This pipe leads compressed air from a diesel's turbocharger to its charge-air cooler. Datum: the compressor spigot's mouth; x across, y toward the cooler, z up.

- Compressor spigot: 76 outside, pointing up.
- Cooler spigot: 76 outside, mouth at (-555, 840, 185), facing back along y.
- A plain hose joins the first end over a 10 mm gap, a hump hose the second over 50 mm. Each grips 32 mm of straight pipe. A hoop of 1.6 mm wire, welded round the pipe 3 mm from each end, keeps the clipped hose from being blown off; the hoops are separate pieces, and must be on before the pipe sees pressure.
- In the way: a lagged exhaust riser, 142 across, at (0, 650); a coolant hose, 66 across, from (-190, 545) to the cooler; engine parts up to z = -20.
- Air: 2 bar gauge, about 200 °C.
- The ends are pushed with 910 N; brackets welded to the pipe take this to the engine.
- 400 a year.

The air has to leave upward and arrive level, 555 mm to one side. A pipe that first ran along y would head for the exhaust riser, so this one rises, crosses the engine at once, and only then runs to the cooler, beyond the coolant hose.

That takes two bends, of 90° and 58.5°. Both have a centreline radius of 120, so one mandrel tool makes the pipe from a single tube without a weld in the air's way. The first straight is 55 mm long, enough for the hose's 32.

The tube is 76 outside, like the spigots, and 70 inside. Stainless 304 stands 200 °C and needs no coating that could flake into the engine. Pressure hardly loads the 3 mm wall: 0.2 x 35 / 3 = 2.3 MPa. The wall is there for the bracket welds and the end push.

The ends stop 10 and 50 mm short of the spigots.

The part in build123d (millimetres):

```python
"""Hot charge pipe."""

from functools import cache
from build123d import *

BEAM_TOP = 640
COOLER_BEAM = 2705
PAD_T = 20
MOUNT_H = 60
FOOT_DROP = 280
SHAFT_Z = BEAM_TOP + PAD_T + MOUNT_H + FOOT_DROP
FAN_Z = 340
TURBO_X = 250
COOLER_DEEP = 130
CORE_HALF = 440
HEADER_H = 110
COOLER_Z = SHAFT_Z + FAN_Z
COOLER_FACE, PORT_Z = COOLER_BEAM - COOLER_DEEP / 2, CORE_HALF + HEADER_H / 2
CHARGE_T = 3
CHARGE_BEND = 120
CHARGE_GAP = 10
CHARGE_D = 76
CHARGE_X = -305
SPIGOT = 40
HUMP_GAP = 50
HOT_PATH = [(TURBO_X, 1760, 1650), (TURBO_X, 1760, COOLER_Z + PORT_Z), (CHARGE_X, 2100, COOLER_Z + PORT_Z), (CHARGE_X, COOLER_FACE - SPIGOT, COOLER_Z + PORT_Z)]
COLD_PATH = [(CHARGE_X, COOLER_FACE - SPIGOT, COOLER_Z - PORT_Z), (CHARGE_X, 2340, COOLER_Z - PORT_Z), (CHARGE_X, 2340, 1400), (CHARGE_X, 2080, 1400)]
CHARGE_PIPES = {"Hot": (HOT_PATH, (CHARGE_GAP, HUMP_GAP)), "Cold": (COLD_PATH, (HUMP_GAP, CHARGE_GAP))}


def piped(points, outside, inside, radius, mode=Mode.ADD):
    """Sweeps a tube along straights joined by bends of one radius."""
    with BuildLine(mode=Mode.PRIVATE) as path:
        FilletPolyline(*points, radius=radius) if len(points) > 2 else Line(*points)
    plane = Plane(points[0], z_dir=Vector(points[1]) - Vector(points[0]))
    sweep(Face(Wire.make_circle(outside / 2, plane), [Wire.make_circle(inside / 2, plane)] if inside else []), path.wire(), mode=mode)


def stretched(path, by):
    """The path from its own start, with both ends run on by so much."""
    points = [Vector(p) - Vector(path[0]) for p in path]
    return [points[0] + (points[0] - points[1]).normalized() * by, *points[1:-1], points[-1] + (points[-1] - points[-2]).normalized() * by]


def charge_way(kind):
    path, (first, last) = CHARGE_PIPES[kind]
    return [*stretched(path, -first)[:-1], stretched(path, -last)[-1]]


@cache
def make_charge_pipe(kind):
    with BuildPart() as pipe:
        piped(charge_way(kind), CHARGE_D, CHARGE_D - 2 * CHARGE_T, CHARGE_BEND)
    return pipe.part


result = make_charge_pipe('Hot')
```
